Design the shaft for a direct-drive drone motor. It turns with the bell, centres the propeller, and passes the rotor's pull into the bearings. All heights are from the motor's mounting face.

Two bearings of 8 mm bore sit at 0.2 to 5.2 and 23 to 28. Their inner rings must slide on with a push, so that the bell can be drawn out. The bell's cap has an 8 mm bore from 28 to 40 and is pressed on; its flat top is at 40. On it lie the propeller hub, 10 mm bore and 4.4 mm thick, and a 2 mm washer of 10.3 mm bore. Two screws clamp these to the cap. Under the lower bearing goes a 0.5 mm shim with its top at 0, then a standard E-clip for a 6 mm groove, 0.7 mm thick.

The propeller pulls the cap up with 60 N at most. Drive torque bypasses the shaft. Expect chemical mist; 800 a year.

The pull should not depend on a press fit, so the shaft has a head above the cap. The cap pushes up on that head, and the clip at the other end pushes on the lower bearing through the shim.

- **Head:** 9.94 mm across, from 40 to 46. It also centres the propeller's 10 mm bore, and ends 0.4 mm below the washer's top. The washer's 10.3 mm bore passes round it, so the screws clamp the washer and the propeller, not the head.
- **Press seat:** 8.03 mm above 28.5, for the cap.
- **Bearing seats:** 8 mm h6 below that, ground, so the inner rings go on with a push.
- **Groove:** 6 mm across and 0.8 mm wide, from -1.2 to -0.4. The core sees 60 / 28.3 mm² = 2 MPa. The shaft ends at -3, which leaves 1.8 mm of steel below the clip.

It is turned from 303 stainless, which cuts freely and needs no coating on its fits.

CAD program (CadQuery, mm):

```python
"""Motor shaft."""

import cadquery as cq

BEARING_BORE = 8
BEARING_TOP = 28
SHAFT_PRESS = 0.03
CAP_TOP = 40
SHAFT_END, PILOT_D, PILOT_H = -3, 10, 6
CLIP_GROOVE = 6
CLIP_T = 0.7
SHIM_T = 0.5
CLIP_Z = -SHIM_T - CLIP_T


def turned(points):
    """A turned piece, revolved about Z from (radius, height) round its outline."""
    return cq.Workplane("XZ").polyline(points).close().revolve(360, (0, 0), (0, 1))


SHAFT_OUTLINE = [(BEARING_BORE / 2 - 0.5, SHAFT_END), (BEARING_BORE / 2, SHAFT_END + 0.5), (BEARING_BORE / 2, BEARING_TOP), ((BEARING_BORE + SHAFT_PRESS) / 2, BEARING_TOP + 0.5),
                 ((BEARING_BORE + SHAFT_PRESS) / 2, CAP_TOP), (PILOT_D / 2 - 0.03, CAP_TOP), (PILOT_D / 2 - 0.03, CAP_TOP + PILOT_H - 0.5), (PILOT_D / 2 - 0.53, CAP_TOP + PILOT_H)]
CLIP_SLOT = CLIP_T + 0.1

shaft = turned([(0, SHAFT_END), *SHAFT_OUTLINE, (0, CAP_TOP + PILOT_H)])
shaft = shaft.cut(turned([(CLIP_GROOVE / 2, CLIP_Z + CLIP_SLOT), (PILOT_D, CLIP_Z + CLIP_SLOT), (PILOT_D, CLIP_Z), (CLIP_GROOVE / 2, CLIP_Z)]))

result = shaft
```
